We need the rear wall of an instrument case, 382 long, 90 deep and 70 mm high. Datum: middle of the wall's lower edge, x to the right as seen from the front, z up.

- End walls: 8 mm thick, outer faces at x = ±191, 82 mm wide. Above z = 55 they are cut back on the inside to 5 mm.
- Floor: 6 mm thick, 82 mm wide, flush with the underside. Five slots in it, 28 x 5 mm, let air in across x = 9.5 to 70.5.
- Lid: 3 mm thick, 75 mm wide, flush with the top, 0.5 mm of play all round.
- Switch panel: 88 x 40 mm, on the outside, centred at x = 134, z = 32. Its four 2.9 mm tapping screws, on 78 x 28 mm, reach 7.5 mm into the wall. Behind it stand a switch body of 20 mm at x = 120 and a nut 16 mm across at x = 150.
- Heat sinks inside at x = 20 and 50, z = 30 to 42, must lose their warmth.

The case is on show in galleries, and the whole machine that is lifted with it weighs 1.6 kg. Quantity: 12 a year.

Since the wall is on show, I choose bamboo board, 10 mm thick, routed and oiled. A router needs no tooling and cuts rebates, window and slots alike.

The rebates for the end walls and floor are 6 mm deep and leave a 4 mm lip, which covers the end walls' edges and gives each joint two glue faces. The lid's rebate is 3 x 3 mm, so the lid rests on a ledge and ends flush. The outer edges are rounded to 1 mm for the hands.

The end rebates follow the end walls: they are 8 mm wide up to z = 55 and 5 mm above it. At 8 mm all the way up, they would leave an open hole of 3 x 3 mm, 15 mm deep, beside each rear corner of the lid. The router leaves the inner corner of the step round, so it is cut square by chisel.

The window is 58 x 26 mm with 6 mm corners. It clears the switch body and the nut together, and the panel still overlaps it by 15 mm at each end and 7 mm above and below. The screw pilots are 2 mm wide and 8 mm deep, so they stop 2 mm short of the inside.

Five upright slots, 28 x 5 mm, run from z = 30 to 58 across x = 9.5 to 70.5. Warm air leaves there, level with the heat sinks and above them.

The model, in CadQuery:

```python
"""Box back, lying on its outer face: y is the brief's z, and z points into the case."""

import cadquery as cq

BOX_L = 382
BOX_H = 70
SIDE_T, END_T, FLOOR_T = 10, 8, 6  # board thicknesses
END_TOP_T, END_STEP = 5, 55  # the end walls are thinner above this height
LIP = 4  # what a rebate leaves of a board
EDGE_R = 1
LID_T = 3
LID_LEDGE = 3
VENT_W, VENT_L, VENT_PITCH, VENT_COUNT, VENT_X, VENT_HIGH = 5, 28, 14, 5, 40, 44  # air slots
PANEL_X = 134
PANEL_HIGH = 32
PANEL_SCREWS, PANEL_PILOT, PANEL_PILOT_DEEP = (78, 28), 2, 8
WINDOW_L, WINDOW_H, WINDOW_R = 58, 26, 6  # opening behind the panel
SIDES = (-1, 1)


def box_side():
    """A long board, outer face on z = 0, with rebates for the ends, the floor and the lid."""
    side = (
        cq.Workplane("XY")
        .box(BOX_L, BOX_H, SIDE_T, centered=(True, False, False))
        .faces("<Z")
        .edges()
        .fillet(EDGE_R)
    )
    rebate = cq.Workplane("XY", origin=(0, 0, LIP))
    ends = (
        rebate.pushPoints([(s * (BOX_L - END_T) / 2, END_STEP / 2) for s in SIDES])
        .rect(END_T, END_STEP)
        .extrude(SIDE_T)
    )
    end_tops = (
        rebate.pushPoints([(s * (BOX_L - END_TOP_T) / 2, BOX_H / 2) for s in SIDES])
        .rect(END_TOP_T, BOX_H)
        .extrude(SIDE_T)
    )
    floor = rebate.center(0, FLOOR_T / 2).rect(BOX_L, FLOOR_T).extrude(SIDE_T)
    lid = (
        cq.Workplane("XY", origin=(0, BOX_H - LID_T / 2, SIDE_T - LID_LEDGE))
        .rect(BOX_L, LID_T)
        .extrude(LID_LEDGE)
    )
    return side.cut(ends).cut(end_tops).cut(floor).cut(lid)


window = (
    cq.Workplane("XY", origin=(PANEL_X, PANEL_HIGH, 0))
    .rect(WINDOW_L, WINDOW_H)
    .extrude(SIDE_T)
    .edges("|Z")
    .fillet(WINDOW_R)
)
vents = (
    cq.Workplane("XY", origin=(VENT_X, VENT_HIGH, 0))
    .rarray(VENT_PITCH, 1, VENT_COUNT, 1)
    .slot2D(VENT_L, VENT_W, 90)
    .extrude(SIDE_T)
)
pilots = (
    cq.Workplane("XY", origin=(PANEL_X, PANEL_HIGH, 0))
    .rarray(*PANEL_SCREWS, 2, 2)
    .circle(PANEL_PILOT / 2)
    .extrude(PANEL_PILOT_DEEP)
)

result = box_side().cut(window).cut(vents).cut(pilots)
```
